A motor's front bearing has to be held in its cast flange from behind. The bearing is 25 x 52 x 15 mm and stands 2 mm proud of the flange's boss, which is our datum face. Four M4 x 25 screws come through the flange from the front, on a 62 mm circle at 45°. They end 6 mm behind the datum and need their threads in this part.

The shaft pushes rearward with up to 200 N through the bearing's outer ring. Only that ring may be touched: keep clear of the seal inside 45 mm and of the turning shaft, 31 mm across. The rotor turns 8 mm behind the datum, and the winding's fence begins at 76 mm across. The assembler fits it in the open and needs it to find its own centre. 20,000 a year.

A flat ring does this, so it is blanked from mild steel plate, then bored, tapped and zinc-plated.

The proud outer ring is the best thing to centre on. A recess of 52.1 mm fits over it, 1.85 mm deep. That is 0.15 mm less than the ring stands out, so the screws clamp the bearing and, tightened to 1 N m, the plate does not bottom on the boss. The bore of 46 mm leaves a lip 3 mm wide on the ring and clears the seal.

Thrust is only 50 N a screw; the thickness comes from the thread. At 4.76 mm an M4 has almost seven turns, and 2.9 mm remains under the recess. Tightening bends the plate more than the thrust does, since the screws pull about 6 mm outside the ring's face. At 1 N m each pulls about 1000 / (0.2 x 4) = 1250 N, or 5 kN in all; the rim then tips about 0.07 mm toward the boss, at a stress of about 145 MPa. The 3 N m usual for M4 would treble both: the rim would touch the boss and the steel, good for 235 MPa, would yield. So 1 N m is the limit, and it must stand on the assembly drawing. The plate ends 4.9 mm behind the boss, which leaves about 3 mm to the rotor, and the screw tips stay clear of it too.

The outside is 71 mm, inside the winding's fence. Two flats, 66 mm apart, let a fixture grip the ring and set its angle for the holes.

The model, in CadQuery:

```python
"""Bearing retainer. Its recess centres it on the bearing; it is gripped and clocked by two flats.

z = 0 is its rear face, 4.91 behind the boss's face; +z points forward, to the bearing.
"""

import math
import cadquery as cq

FRONT_BEARING = (25, 52, 15)
RETAINER_PCD = 62
RETAINER_D = 71
RETAINER_BORE = 46
RETAINER_T = 4.76
BEARING_PROUD, RETAINER_FLATS, RETAINER_PILOT_D = 2, 66, FRONT_BEARING[1] + 0.1  # the outer ring stands out of its boss and pilots the retainer
RETAINER_PILOT_H = BEARING_PROUD - 0.15  # short of the boss, so that the retainer clamps the outer ring


def polar(radius, angle):
    return radius * math.cos(math.radians(angle)), radius * math.sin(math.radians(angle))


def circle_of(pcd, count, angle=0):
    return [polar(pcd / 2, angle + 360 * k / count) for k in range(count)]


RETAINER_HOLES = circle_of(RETAINER_PCD, 4, 45)


def half_section(points):
    """A closed outline of (radius, z), to be revolved."""
    return cq.Workplane("XZ").polyline(points).close()


def inside(path):
    """What a bored contour takes out."""
    return half_section([*path, (0, path[-1][1]), (0, path[0][1])]).revolve(360, (0, 0), (0, 1))


RETAINER_PILOT = [(RETAINER_PILOT_D / 2 + 0.3, RETAINER_T), (RETAINER_PILOT_D / 2, RETAINER_T - 0.3), (RETAINER_PILOT_D / 2, RETAINER_T - RETAINER_PILOT_H),
                  (RETAINER_BORE / 2 - 1, RETAINER_T - RETAINER_PILOT_H)]

result = (
    cq.Workplane("XY")
    .circle(RETAINER_D / 2)
    .circle(RETAINER_BORE / 2)
    .extrude(RETAINER_T)
    .intersect(cq.Workplane("XY").box(RETAINER_FLATS, 2 * RETAINER_D, RETAINER_T, centered=(True, True, False)))
    .cut(cq.Workplane("XY").pushPoints(RETAINER_HOLES).circle(4 / 2).extrude(RETAINER_T))
    .cut(inside(RETAINER_PILOT))
)
```
